A tracked vehicle has a flat-bottomed steel hull. Four of these members cross its floor and give the battery and the electrical plate something to screw to.

- The inside width between the hull's walls is 423.9 mm. The member joins floor and both walls.
- Fixing points for M6, measured from the hull's centreline: three members need them at ±147 mm, one at ±42 mm.
- The screws reach 8.2 mm below the mounting face and must not touch the floor. Nobody can reach underneath once the hull is welded.
- The mounting face may lie up to 20 mm above the floor. Neighbours leave 46 mm along the hull.
- Two members share a 17 kg battery: about 85 N each at rest, and several times that over bumps.
- Dry inside, but the hull is coated as a whole.
- 800 a year.

Floor, walls and screws settle most of this part. I make it a channel with its legs down, laser cut from 1.52 mm mild steel and bent twice. It welds readily to a steel hull, and the legs stiffen both the member and the floor under it.

The channel is 13 mm high. Screws reaching 8.2 mm below its face therefore stop 4.8 mm above the floor. It is 40 mm wide, which leaves 3 mm to the neighbours on each side, and runs the full 423.9 mm so that its ends can be welded to both walls.

Since no spanner gets underneath, the four holes are 8.7 mm, for self-clinching M6 nuts pressed in before welding. Every member has holes at both ±147 and ±42 mm. Two stay empty on each, but one part and one cutting program serve all four places.

CAD program (build123d, mm):

```python
"""Cross member."""

from itertools import pairwise
from build123d import *

thin_t = 1.52
wall_t = 3.04
bend_r = 2
clinch = {3: (4.2, 6.3, 1.5), 4: (5.4, 7.9, 2), 5: (6.4, 8.7, 2), 6: (8.7, 11, 4)}  # self-clinching nuts: shank, body, height
hull_half = 215
inner_half = hull_half - wall_t
member_w = 40
member_h = 13
member_outer_y, member_inner_y = 147, 42


def midline(corners, t):
    """The middle of a sheet that lies to the left of a line through the corners."""
    normals = [Vector(a[1] - b[1], b[0] - a[0]).normalized() for a, b in pairwise(corners)]
    mitres = [(a + b) / (1 + a.dot(b)) for a, b in zip([normals[0], *normals], [*normals, normals[-1]])]
    return [Vector(c) + m * t / 2 for c, m in zip(corners, mitres)]


def folded(corners, t, r=bend_r, plane=Plane.XZ):
    """The section of a bent sheet."""
    with BuildSketch(plane) as section:
        with BuildLine():
            FilletPolyline(*midline(corners, t), radius=r + t / 2)
        trace(line_width=t)
    return section.sketch


def channel_line(width, height):
    """A channel with its back on z = 0 and its legs down."""
    return [(width / 2, -height), (width / 2, 0), (-width / 2, 0), (-width / 2, -height)]


with BuildPart() as member:
    extrude(folded(channel_line(member_w, member_h), thin_t), inner_half, both=True)
    with Locations(*[(0, s * y) for s in (-1, 1) for y in (member_outer_y, member_inner_y)]):
        Hole(clinch[6][0] / 2)

result = member.part
```
